- Keeps a mist unit with a 27 kg tank from sliding or tipping off its tray on a moving robot. This is the right side.
- Datum: the middle of the tray's top; x right, y rearward, z up.
- Unit: 312 x 224 mm with 55 mm corners, up to 2 mm larger all round near its foot. A 2 mm strip covers its side for y ±56.
- Tray: its side lip's outer face is at x = 165, for y ±110 and up to z = 28. It has M4 threads at y -80 and 40, z 18. The front lip ends at x = 104.
- A 10 mm foam pad at y 0, z 324 should be squeezed by about a third against the strip.
- The ear of a bracket to the robot's frame is spot welded to the outer side at z 254, y -106 to -81.
- Keep clear: a control panel in front to x = 73, and a hand hollow from z = 494 up.
- Load: 160 N sideways at the pad. Disinfectant mist.
- 200 a year.

It has to hold the unit to the side, forward and to the rear with one thin piece, so I fold it round both corners. Laser cutting and bending need no tool at 200 a year. The sheet is 2 mm DC01, powder coated against the mist.

The side lies on the tray's lip, which leaves 7 mm for the 10 mm pad. Above the bracket, 160 N on a 70 mm lever bends the sheet by 11 N m. A flat side, 196 mm wide, would see 86 MPa. The 61 mm front wing and the 42 mm rear wing, turned in at 45 degrees, make a channel of it and lower that. The bracket holds only the front end, about 94 mm from the pad, so the 160 N also twist the sheet by 15 N m. In a section of 299 mm of 2 mm sheet that makes 38 MPa of shear, under half of the 81 MPa at which the softest DC01 yields.

The front wing ends at x = 106, clear of the panel and the tray's front lip. The rear wing starts at z = 36, above the side lip that it would otherwise cut. The top at z = 354 leaves the hand hollow free. Edges are broken by 0.3 mm for the hands that lift the tank.

The model, in build123d:

```python
"""Right retainer. The tray's top is at z = 236 here."""

from build123d import *

CLEAR = {3: 3.4, 4: 4.5, 5: 5.5, 6: 6.6}  # ISO 273 medium
UNIT_D = 224
UNIT_Z = 236
RETAINER_X, RETAINER_EDGE, RETAINER_Y, RETAINER_TOP, SHEET_T = 167, 106, (-118, 78), 590, 2
RETAINER_WING, WING_Z, RETAINER_SCREWS = 30, 272, [(-80, 254), (40, 254)]
EDGE_BREAK = 0.3  # on the cut edges that a hand meets


def level(z):
    return Plane.XY.offset(z)


def patch(plane, x0, x1, y0, y1, r=0):
    """A rectangle by its edges, with round corners."""
    with BuildSketch(plane) as s:
        with Locations(((x0 + x1) / 2, (y0 + y1) / 2)):
            Rectangle(abs(x1 - x0), abs(y1 - y0))
        if r:
            fillet(s.vertices(), r)
    return s.sketch


def outline(plane, corners):
    """A polygon through (x, y) or (x, y, corner radius)."""
    points = [c[:2] for c in corners]
    turn = sum(a[0] * b[1] - a[1] * b[0] for a, b in zip(points, points[1:] + points[:1]))
    with BuildSketch(plane) as s:
        Polygon(*(points if turn > 0 else points[::-1]), align=None)
        for x, y, r in (c for c in corners if len(c) == 3):
            fillet(s.vertices().sort_by_distance((x, y, 0))[0], r)
    return s.sketch


def discs(plane, spots, d):
    with BuildSketch(plane) as s:
        with Locations(*spots):
            Circle(d / 2)
    return s.sketch


def strip(plane, points, t):
    """The section of a folded sheet: points run along one face, the metal lies to their left, bends have an inner radius of t."""
    spots = [Vector(p) for p in points]
    ways = [(b - a).normalized() for a, b in zip(spots, spots[1:])]
    near, far = [], []
    for spot, a, b in zip(spots, ways[:1] + ways, ways + ways[-1:]):
        across = spot + Vector(0, 0, 1).cross(a + b) * (t / (1 + a.dot(b)))
        turn = a.cross(b).Z
        radii = ((), ()) if abs(turn) < 1e-9 else ((2 * t,), (t,)) if turn > 0 else ((t,), (2 * t,))
        near.append((spot.X, spot.Y, *radii[0]))
        far.append((across.X, across.Y, *radii[1]))
    return outline(plane, near + far[::-1])


def creases(part, *ends):
    """The edges at which a body's faces meet at an angle, but for those in the planes of its open ends."""
    normals = {}
    for face in part.faces():
        for e in face.edges():
            normals.setdefault(e, []).append(face.normal_at(e @ 0.5))
    return [e for e, ways in normals.items() if ways[0].get_angle(ways[-1]) > 20 and not any(end.contains(e @ 0.5, 0.01) for end in ends)]


def retainer_sheet():
    front, rear = RETAINER_Y
    with BuildPart() as p:
        extrude(strip(level(UNIT_Z + 1), [(RETAINER_EDGE, front), (RETAINER_X, front), (RETAINER_X, rear), (RETAINER_X - RETAINER_WING, rear + RETAINER_WING)], SHEET_T), RETAINER_TOP - UNIT_Z - 1)
        fillet(p.edges().group_by(Axis.Z)[-1].filter_by(GeomType.LINE).sort_by(SortBy.LENGTH)[:2], 4)
        extrude(patch(Plane.YZ, rear - 6, UNIT_D, 0, WING_Z, 2), RETAINER_X, mode=Mode.SUBTRACT)  # the rear wing clears the tray's lip
        extrude(discs(Plane.YZ.offset(RETAINER_X), RETAINER_SCREWS, CLEAR[4]), -SHEET_T, mode=Mode.SUBTRACT)
    return p.part


sheet = retainer_sheet()
t = SHEET_T

holes = [e for face in sheet.faces() for wire in face.inner_wires() for e in wire.edges()]
with BuildPart() as p:
    add(sheet)
    chamfer([e for e in creases(p.part) if abs(e.length - t) > 0.01 and not any(e.center() == h.center() for h in holes)], EDGE_BREAK)

result = p.part
```
